A robot's drive wheel trails on an arm that swings about 5 degrees each way, all day, on this part. The arm has two bronze bushes of 16.03 mm bore. It sits in a fork 47.6 mm wide whose cheeks are bored 16 mm. From the fork's inboard face, the inboard cheek is 17.2 mm thick, the slot 23.3 mm and the outboard cheek 7.2 mm. An M6 set screw comes up from below into the inboard cheek, 8.5 mm from that face. Side scrub and tyre load together bend the joint with up to 40 N m. Assembly is from the inboard side. Two per robot, 200 a year.

Bronze bushes want a hard, smooth partner. The pin is turned from C45, then induction hardened and ground where they run. At 15.97 mm it has 0.06 mm of play in the bushes and 0.03 mm in the fork.

A head of 22 mm, 3 mm thick, stops it against the inboard face. The shank is 47.1 mm long and ends 0.5 mm inside the far face. A groove 7 mm wide and 13 mm across takes the set screw, which stops the pin from creeping out and can be loosened from under the robot. Its width allows for tolerance along the pin.

The groove lies wholly inside the thick cheek, away from the bushes. The full section sees 40,000 / 400 = 100 MPa. Even if the whole moment reached the groove, it would see 40,000 / 216 = 185 MPa, which C45 bears.

The part in build123d (millimetres):

```python
"""Pivot pin, drawn upright: Z points inboard along it, from the fork's inboard face. In the robot it lies level.
Its head lies inboard and a set screw enters its groove from below, so that an arm comes out with the robot's outer shells in place."""

from build123d import *

SLIP = 0.03
LEAD_IN = 0.5
PIN_D = 16
PIN_HEAD_D = 22
PIN_HEAD = 3
PIN_GROOVE_AT = 8.5
PIN_GROOVE_D = 13
PIN_GROOVE_W = 7
FORK_W = 47.625
PIN_L = FORK_W - 0.5


def turned(*profile):
    """A piece turned about Z from its half section, as (diameter, z) points."""
    with BuildPart() as piece:
        with BuildSketch(Plane.XZ):
            Polygon(*((d / 2, z) for d, z in profile), align=None)
        revolve(axis=Axis.Z)
    return piece.part


d, near, far = PIN_D - SLIP, PIN_GROOVE_W / 2 - PIN_GROOVE_AT, -PIN_GROOVE_W / 2 - PIN_GROOVE_AT

result = turned((0, -PIN_L), (d - 2, -PIN_L), (d, 1 - PIN_L), (d, far), (PIN_GROOVE_D, far), (PIN_GROOVE_D, near), (d, near), (d, 0),
              (PIN_HEAD_D, 0), (PIN_HEAD_D, PIN_HEAD - LEAD_IN), (PIN_HEAD_D - 2 * LEAD_IN, PIN_HEAD), (0, PIN_HEAD))
```
